The dive float of a pool cleaner needs a carrier that can be taken off. The datum is the upper tube's axis, with z = 0 at the carrier's foot and +x toward the float.

It mounts on a seat with two flanges 19 mm apart, coming in along −x. Between them are side faces at y = ±20.75, a catch at x = −25 and a stop at x = 15. A spring latch hooks up 2 mm at x = 41.1, behind whatever closes the far end. A second 36 mm tube stands at x = −47, and a 17 mm strap passes at x = 24 to 36.

The float hinges at x = 146, z = 44 on a 3 mm pin, with lugs 16.5 mm apart. The lugs are round at R5.5 and flare at 20 degrees to each side. They must come to rest on this piece when the float leans 47 degrees outward from the tube.

Stay within 170 mm of the tube's axis. The float pulls 1.2 N, and someone will pick up the 1.4 kg cleaner by the outside. 50,000 a year, outdoors in chlorinated water.

The mount has to spring over a catch, so I use injection-moulded PP, which flexes without cracking. It must be a grade stabilised against sunlight and chlorine, since plain PP turns brittle outdoors. A U saddle, 18.5 mm high, slides over the seat. Its 3 mm legs spread only 0.7 mm for their barbs, and its closed end gives the latch a fixed face at x = 41.

Three spokes, 3.6 mm thick, rise in a dish to a coned rim 319 mm across. The U and the gap between two spokes leave room for the second tube. The rim passes just beyond the hinge, so the float's lugs land on it at the required lean.

The hinge is a knuckle about 16 mm wide on the top spoke, with a 3.3 mm hole for a free fit on the pin.

Picked up by the rim beside one spoke, 14 N acts 63 mm from a section 20 × 3.6 mm: about 20 MPa. PP stands that, but with little to spare, so this is no regular handle.

The model, in build123d:

```python
"""Hoop. The dive float's restrictor: a coned rim on three dished spokes, and a U saddle."""

import math
from build123d import *

DRAFT = 1
FINE_DRAFT = 0.6
PLAY = 0.25
RECESS_Z, RECESS_HALF, RECESS_X = (14, 33), 20.75, (-25, 15)
SADDLE_HEIGHT = RECESS_Z[1] - RECESS_Z[0] - 2 * PLAY
SADDLE_X, SADDLE_WALL, SADDLE_BARB = (-31, 38), 3, 0.7
HUB_R, SPOKE_THICK = 45, 3.6
BAND, BAND_THICK = ((151, 34), (157.3, 40.5)), 4
SPOKE_PLAN = [(155, 12), (143, 8, 15), (92, 10, 200), (50, 21, 20), (37, 31, 14), (15, 33, 25), (-20, 72, 150), (-67, 143), (-81, 135), (-30, 23)]
HINGE_X, HINGE_Z, KNUCKLE_R, KNUCKLE_HALF = 146, 44, 5.5, 8
PIN_D = 3
HINGE_HOLE_D = PIN_D + 0.3


def sin(degrees):
    return math.sin(math.radians(degrees))


def cos(degrees):
    return math.cos(math.radians(degrees))


def tan(degrees):
    return math.tan(math.radians(degrees))


def outline(corners, plane=Plane.XY):
    """A closed sketch through corners (x, y) or (x, y, radius)."""
    anticlockwise = sum(a[0] * b[1] - a[1] * b[0] for a, b in zip(corners, [*corners[1:], corners[0]])) > 0
    with BuildSketch(plane) as sketch:
        Polygon(*[c[:2] for c in corners[::1 if anticlockwise else -1]], align=None)
        for x, y, radius in (c for c in corners if len(c) == 3):
            fillet(sketch.vertices().sort_by_distance((x, y, 0))[0], radius)
    return sketch.sketch


def oblong(x0, x1, y0, y1, plane=Plane.XY):
    return outline([(x0, y0), (x1, y0), (x1, y1), (x0, y1)], plane)


def mirrored(half):
    """Corners on the +y side, followed by their images on the other."""
    return [*half, *[(x, -y, *radius) for x, y, *radius in reversed(half)]]


def under_dish(rise):
    """All that lies under the dished middle surface of the spokes and the rim, lifted by rise."""
    hub, (lower, upper) = SADDLE_HEIGHT - SPOKE_THICK / 2 + rise, [(r, z + rise) for r, z in BAND]
    with BuildPart() as part:
        with BuildSketch(Plane.XZ):
            with BuildLine():
                Polyline(lower, upper, (300, upper[1]), (300, -60), (0, -60), (0, hub), (HUB_R, hub))
                TangentArc((HUB_R, hub), lower, tangent=(1, 0))
            make_face()
        revolve()
    return part.part


def knuckle_pocket():
    with BuildPart() as part:
        extrude(oblong(HINGE_X - 4, HINGE_X + 3, -5.8, 5.8, Plane.XY.offset(20)), HINGE_Z + 2.6 - 20, taper=DRAFT)
    return part.part


def hoop_rim(thick):
    (r0, z0), (r1, z1) = BAND
    with BuildPart() as rim:
        with BuildSketch(Plane.XZ):
            SlotCenterPoint(((r0 + r1) / 2, (z0 + z1) / 2), (r1, z1), thick)
        revolve()
    return rim.part


inner, (end, top), taper = RECESS_HALF + 0.05, SADDLE_X, (RECESS_HALF - 2.5) * tan(FINE_DRAFT)
outer, catch, stop = inner + SADDLE_WALL, RECESS_X[0] + taper, RECESS_X[1] - taper
leg = [(top, inner, 10), (stop + 3, inner), (stop + 3, inner - 2.5), (stop, inner - 2.5), (stop, inner), (catch, inner),
       (catch, RECESS_HALF - SADDLE_BARB), (catch - 1, RECESS_HALF - SADDLE_BARB), (end, inner + 0.8), (end, outer), (top + SADDLE_WALL, outer, 13)]
saddle = [*leg, *[(x, -y, *radius) for x, y, *radius in reversed(leg)]]
with BuildPart() as knuckle:
    foot = 18
    spread = KNUCKLE_R / cos(6) + foot * tan(6)
    extrude(outline([(HINGE_X - spread, HINGE_Z - foot), (HINGE_X + spread, HINGE_Z - foot), (HINGE_X, HINGE_Z + KNUCKLE_R / sin(6), KNUCKLE_R)], Plane.XZ), 10, both=True)
    extrude(oblong(HINGE_X - 20, HINGE_X + 20, -KNUCKLE_HALF - 0.2, KNUCKLE_HALF + 0.2, Plane.XY.offset(HINGE_Z - foot)), 30, taper=DRAFT, mode=Mode.INTERSECT)
    add(under_dish(0), mode=Mode.SUBTRACT)
with BuildPart() as hoop:
    add(under_dish(SPOKE_THICK / 2))
    add(under_dish(-SPOKE_THICK / 2), mode=Mode.SUBTRACT)
    Cylinder(BAND[0][0], 200, mode=Mode.INTERSECT)
    extrude(outline(mirrored([*SPOKE_PLAN, (top + 1.5, SPOKE_PLAN[-1][1], 12)])), 60, mode=Mode.INTERSECT)
    add(hoop_rim(BAND_THICK))
    extrude(outline(saddle, Plane.XY.offset(SADDLE_HEIGHT)), -SADDLE_HEIGHT, taper=FINE_DRAFT)
    add(knuckle.part)
    add(knuckle_pocket(), mode=Mode.SUBTRACT)
    with Locations((HINGE_X, 0, HINGE_Z)):
        Cylinder(HINGE_HOLE_D / 2, 2 * KNUCKLE_HALF + 2, rotation=(90, 0, 0), mode=Mode.SUBTRACT)

result = hoop.part
```
